- Ratchet half of a knee lock. It turns with the shank, and a pawl drops into it so that the knee cannot bend but can still straighten.
- It must catch the knee when straight and then at least every 10°, up to 105° of bend.
- Seen from outside, x forward, angles clockwise from up: bending turns the sector clockwise. The pawl's nose, 5.6 mm thick with a 1.2 mm corner radius, meets it at -22°, about 54 mm from the knee axis.
- Mounts on the face of an aluminium disc of 59 mm radius, round a reducer of 45 mm radius.
- A fixed plate lies 6 mm above that face, and a fixed drum of 60 mm radius surrounds the sector.
- Load: 80 N m about the axis, sometimes as a shock.
- Indoors. 30 a year.

At 54 mm radius, 80 N m is 1480 N on a single tooth, repeated on the same faces, so I mill the sector from 42CrMo4 and harden it. A 7.5° pitch meets the 10° limit and leaves teeth about 7 mm wide at the root: 1480/(7 × 5.6) = 38 MPa in shear.

The end face catches the straight knee, and fourteen gullets behind it reach 105°. Each holding face is undercut 5°, so load pulls the pawl in. The sloped backs lift it when the knee straightens. Gullet roots have a 1.1 mm radius against cracks.

The ring runs from 45.6 to 58 mm radius, clear of reducer and drum, and its 5.6 mm thickness leaves 0.4 mm under the plate. Two 4 mm dowels at 50.2 mm radius take the load. With the knee straight, the one near the end face bears most of it, about 1400 N. Three countersunk M3 screws only hold the sector down. Hardening moves the holes, so the dowel holes are ground afterwards.

The model, in CadQuery:

```python
"""Lock sector. The first tooth locks the straight knee; the others catch a bent one, and let it straighten."""

import math
import cadquery as cq

CLEAR = {2: 2.4, 2.5: 2.9, 3: 3.4, 4: 4.5, 5: 5.5}  # ISO 273 clearance holes
LOCK_T = 5.6
TOOTH_ANGLE = -22
TOOTH_R = 54
TOOTH_UNDERCUT = 5
TEETH = 14
TOOTH_PITCH = 7.5
TOOTH_LAND = 1
GULLET_R = 1.1
SECTOR_BORE_R, SECTOR_R, SECTOR_SPAN, SECTOR_HOLES_R = 45.6, 58, 118, 50.2
SECTOR_SCREWS, SECTOR_DOWELS = (-69, -102, -134), (-34.5, -121)


def sin(angle):
    return math.sin(math.radians(angle))


def cos(angle):
    return math.cos(math.radians(angle))


def polar(radius, angle):
    return radius * sin(angle), radius * cos(angle)


def step(point, length, angle):
    return point[0] + length * sin(angle), point[1] + length * cos(angle)


TOOTH_XY, TOOTH_WAY = polar(TOOTH_R, TOOTH_ANGLE), TOOTH_ANGLE + TOOTH_UNDERCUT


def countersinks(body, points, size):
    """Clearance holes for ISO 10642 screws whose heads lie in the top face."""
    mouth = 1.12 * size + 0.05
    top = body.faces(">Z").workplane(origin=(0, 0, 0))
    return top.pushPoints(points).cskHole(CLEAR[size], 2 * mouth, 90)


def nearest(point):
    """The upright edge at a corner of the plan."""
    return cq.selectors.NearestToPointSelector((*point, LOCK_T / 2))


end, tip = TOOTH_ANGLE - SECTOR_SPAN, step(TOOTH_XY, SECTOR_R - TOOTH_R + 1, TOOTH_WAY)
heel = cq.Vector(*polar(SECTOR_R, TOOTH_ANGLE + TOOTH_PITCH - math.degrees(TOOTH_LAND / SECTOR_R)))
beyond = heel + (heel - cq.Vector(*TOOTH_XY)) * 0.25
gullet = (
    cq.Workplane("XY")
    .polyline([tip, TOOTH_XY, (beyond.x, beyond.y)])
    .close()
    .extrude(LOCK_T)
    .edges(nearest(TOOTH_XY))
    .fillet(GULLET_R)
)

span = (
    cq.Workplane("XY")
    .polyline([step(TOOTH_XY, -20, TOOTH_WAY), step(TOOTH_XY, 20, TOOTH_WAY), (-90, 60), polar(130, end), (0, 0)])
    .close()
    .extrude(LOCK_T)
)
sector = (
    cq.Workplane("XY")
    .circle(SECTOR_R)
    .circle(SECTOR_BORE_R)
    .extrude(LOCK_T)
    .intersect(span)
    .edges(nearest(polar(SECTOR_R, end)) + nearest(polar(SECTOR_BORE_R, end)))
    .fillet(2)
)
for i in range(1, TEETH + 1):
    sector = sector.cut(gullet.rotate((0, 0, 0), (0, 0, 1), i * TOOTH_PITCH))

sector = countersinks(sector, [polar(SECTOR_HOLES_R, angle) for angle in SECTOR_SCREWS], 3)
sector = (
    sector.faces(">Z")
    .workplane(origin=(0, 0, 0))
    .pushPoints([polar(SECTOR_HOLES_R, angle) for angle in SECTOR_DOWELS])
    .hole(4)
)

result = sector
```
